The cap that a drone's owner presses to switch it on or off. It works a small switch on a board deep inside the body.

Heights from the shells' seam, positions from the switch's axis:
- Switch plunger: 3.5 mm round, end at 14.6 mm, stroke 0.3 mm, about 2 N.
- Top shell: an opening 19.5 mm square with 3.5 mm corners. The rim's underside is at 27.5 mm, the skin outside at about 32.5 mm.
- The cap goes onto the switch first; the shell is then lowered over it and must keep it in.
- The shell must never hold the switch down, whatever the tolerances.
- It may not rattle in flight.
- Visible, touched often, outdoors in dry weather.
- 30,000 a year.

Two things conflict here: the shell has to trap the cap, yet must never press it. I give the cap a flange 21.4 mm square, wider than the opening, and leave 0.6 mm between flange and rim. That is twice the switch's stroke.

The cap itself is 19 mm square, 0.25 mm clear each side, and ends at 32.4 mm, about level with the skin. It is moulded in PC-ABS as a hollow box with a top of 1.5 mm and bevelled edges.

A stem of 5.5 mm reaches down to 12 mm and takes 2.6 mm of the plunger. Its bore is 3.42 mm for a 3.5 mm plunger, and a 1.2 mm slit divides the end into two jaws that spring open and grip. So the cap rides on the switch without rattling and comes off for repair. Above the grip the bore narrows, which gives the plunger a firm end to push on.

CAD program (FreeCAD, mm):

```python
"""Power button."""

import math
import FreeCAD as App
import Part
from FreeCAD import Vector

DRAFT = 1
ROOT_R, CORNER_R = 0.5, 0.75  # inside corners: where the flange meets the cap's sides, and under the top, at the walls and the stem
BUTTON_W = 19
BUTTON_TOP = 32.4
BUTTON_SEAT = 27.5
BUTTON_PLAY = 0.6  # under the shell, so that the shell never holds the switch down
PLUNGER_D = 3.5
PLUNGER_H = 9
PLUNGER_GRIP = 2.6
MAIN_Z = 4
MAIN_T = 1.6


def plate(w, l, r, z=0):
    """A level rectangle with round corners."""
    x, y = w / 2 - r, l / 2 - r
    points = [Vector(x, y, z), Vector(-x, y, z), Vector(-x, -y, z), Vector(x, -y, z)]
    if not r:
        return Part.makePolygon(points + points[:1])
    arcs = [Part.makeCircle(r, p, Vector(0, 0, 1), 90 * i, 90 * i + 90) for i, p in enumerate(points)]
    edges = []
    for i, arc in enumerate(arcs):
        edges += [Part.makeLine(arcs[i - 1].Vertexes[-1].Point, arc.Vertexes[0].Point), arc]
    return Part.Wire(edges)


def inset(high, draft=DRAFT):
    """How far a drafted side moves inward over this height."""
    return high * math.tan(math.radians(draft))


def tapered(w, l, r, z, high):
    """A block on a plate at z, which narrows upward."""
    d = inset(high)
    return Part.makeLoft([plate(w, l, r, z), plate(w - 2 * d, l - 2 * d, r - d if r else 0, z + high)], True, True)


def post(d, z0, z1, draft=DRAFT):
    """A round post of diameter d at z0, which narrows toward z1; a negative draft widens it."""
    high = z1 - z0
    return Part.makeCone(d / 2, d / 2 - inset(high, draft), high, Vector(0, 0, z0))


def level(part, z, reach):
    """The edges that lie flat at this height, with their ends within reach of the middle."""
    return [
        e for e in part.Edges
        if abs(e.BoundBox.ZMin - z) < 0.001 and abs(e.BoundBox.ZMax - z) < 0.001
        and all(max(abs(v.X), abs(v.Y)) < reach for v in e.Vertexes)
    ]


stem_end, flange = MAIN_Z + MAIN_T + PLUNGER_H - PLUNGER_GRIP, BUTTON_SEAT - BUTTON_PLAY

# cap, with a chamfer of 1.6 x 0.7 around its top
side = inset(BUTTON_TOP - 0.7 - flange)
top = inset(BUTTON_TOP - flange) + 1.6
button = Part.makeLoft([
    plate(BUTTON_W, BUTTON_W, 3.3, flange),
    plate(BUTTON_W - 2 * side, BUTTON_W - 2 * side, 3.3 - side, BUTTON_TOP - 0.7),
    plate(BUTTON_W - 2 * top, BUTTON_W - 2 * top, 3.3 - top, BUTTON_TOP),
], True, True)
rim = Part.Face(plate(BUTTON_W + 2.4, BUTTON_W + 2.4, 4.5, flange - 1.2)).extrude(Vector(0, 0, 1.2))
button = button.fuse(rim)
button = button.cut(tapered(BUTTON_W - 2.6, BUTTON_W - 2.6, 2, flange - 1.2, BUTTON_TOP - flange - 0.3))

# hollow stem, slit so that its jaws spring onto the switch's plunger
button = button.fuse(post(PLUNGER_D + 2, stem_end, BUTTON_TOP - 1, -0.6)).removeSplitter()
button = button.makeFillet(CORNER_R, level(button, BUTTON_TOP - 1.5, BUTTON_W / 2))
button = button.makeFillet(ROOT_R, level(button, flange, BUTTON_W / 2 + 0.1))
button = button.cut(post(PLUNGER_D - 0.6, stem_end, BUTTON_TOP - 1.4, 0.6))
button = button.cut(Part.makeCylinder(PLUNGER_D / 2 - 0.04, PLUNGER_GRIP, Vector(0, 0, stem_end)))
button = button.cut(tapered(PLUNGER_D + 4, 1.2, 0, stem_end, 4.5))

result = button
Part.show(result)
```
